Eighteen pressure pots of colour hang behind our dispensing machine, and they need a shelf. With a litre in each pot it carries 260 N. 120 a year.

Heights are from the pots' base, depths from the hood's flat rear face, widths from the centreline. The pots are 245 mm tall and taper, from 92 in diameter at the top to 90 at height 122 and 88 near the base, with 100 mm lids. They stand in two staggered rows, 63 and 146 mm deep. Their centres step by 62 mm across the width, from 527 on one side to 527 on the other, alternating between the rows. Under each base is a hexagon 36 mm across flats and 10 high, then a hose fitting. Lids are screwed on by hand, and the pots mustn't turn. The hood has M5 threads at height 102, 168 and 524 to each side. Its face starts at height 10, and a door begins at 123. Separate end plates will be welded on.

Full pots pull the shelf away from the hood at the top and press it in at the bottom. Their load acts about 105 mm out, so the moment is 27 N m. The shelf itself weighs about 12 kg with its ends, 98 mm out, and adds 12 N m. With the screws 92 mm above the hood's lower edge, that is some 420 N of pull shared by four M5.

I fold a trough from one sheet of 3 mm DC01: a back and a front 125 mm high, and a floor 195 mm deep. It is 1,156 mm long, just past the outermost pots. The tall walls stiffen the long span and keep the pots from toppling. The back ends at height 122, under the door.

Eighteen hexagonal holes, 37 mm across flats, take the pots' hexagons with 0.5 mm of play a side. They hold each pot while its lid is turned and let the hose fitting hang through. Laser cutting makes them in the same pass as the 5.5 mm screw holes. The sheet is powder-coated after the ends are welded on.

The part in build123d (millimetres):

```python
"""Pot shelf. Its hexagonal holes hold the pots while their lids are turned. The hood's rear face is at x = 965, the pots' base at z = 938."""

from build123d import *

CHANNELS = 18
SHEET = 2
HOOD_REAR = 965
SHELF_X, SHELF_HALF, SHELF_Z = 1160, 580, (935, 1060)
SHELF_T, SHELF_SCREWS = 3, [(y, 1040) for y in (-524, -168, 168, 524)]  # the outer screws hang the shelf's ends close to the hood's sides
POT_HEX = 36
POTS = [((1111, 1028)[k % 2], 62 * ((CHANNELS - 1) / 2 - k)) for k in range(CHANNELS)]
CLEAR = {3: 3.4, 4: 4.5, 5: 5.5, 6: 6.6, 8: 9, 10: 11}
X, Y, Z = Vector(1, 0, 0), Vector(0, 1, 0), Vector(0, 0, 1)
CUT = Mode.SUBTRACT


def both(half):
    return (-half, half)


def bosses(d, length, points, way, mode=Mode.ADD):
    with Locations(*[Plane(p, z_dir=way) for p in points]):
        Cylinder(d / 2, length, align=(Align.CENTER, Align.CENTER, Align.MIN), mode=mode)


def holes(d, depth, points, way):
    bosses(d, depth, points, way, CUT)


def across(way, at):
    """The sketch plane across an axis: (y, z) across X, (x, z) across Y, (x, y) across Z."""
    return Plane.YZ.offset(at) if way == X else Plane.XZ.offset(-at) if way == Y else Plane.XY.offset(at)


def prism(outline, way, span, mode=Mode.ADD, radii=()):
    """An outline drawn along an axis; radii: (corner, radius)."""
    with BuildSketch(across(way, min(span))) as section:
        Polygon(*outline, align=None)
        for corner, radius in radii:
            fillet(section.vertices().sort_by_distance((*corner, 0))[0], radius)
    extrude(section.sketch, abs(span[1] - span[0]), dir=way, mode=mode)


def folded(line, t, way, span):
    """Sheet bent along a line; the metal lies to the line's left."""
    points = [Vector(p) for p in line]
    runs = [(b - a).normalized() for a, b in zip(points, points[1:])]
    other, radii = [], []
    for point, before, after in zip(points, [runs[0], *runs], [*runs, runs[-1]]):
        twin = point + Z.cross(before + after) * (t / (1 + before.dot(after)))
        other.append((twin.X, twin.Y))
        if abs(turn := before.cross(after).Z) > 1e-6:
            radii += [((point.X, point.Y), 2 * t if turn > 0 else t), (other[-1], t if turn > 0 else 2 * t)]
    prism([*line, *other[::-1]], way, span, radii=radii)


def at_x(x, points):
    return [(x, y, z) for y, z in points]


with BuildPart() as shelf:
    low, high = SHELF_Z
    folded([(HOOD_REAR, high), (HOOD_REAR, low), (SHELF_X, low), (SHELF_X, high)], SHELF_T, Y, both(SHELF_HALF - SHEET))
    with BuildSketch(across(Z, low)):
        with Locations(*POTS):
            RegularPolygon((POT_HEX + 1) / 2, 6, major_radius=False)
    extrude(amount=SHELF_T, mode=CUT)
    holes(CLEAR[5], SHELF_T, at_x(HOOD_REAR, SHELF_SCREWS), X)

result = shelf.part
```
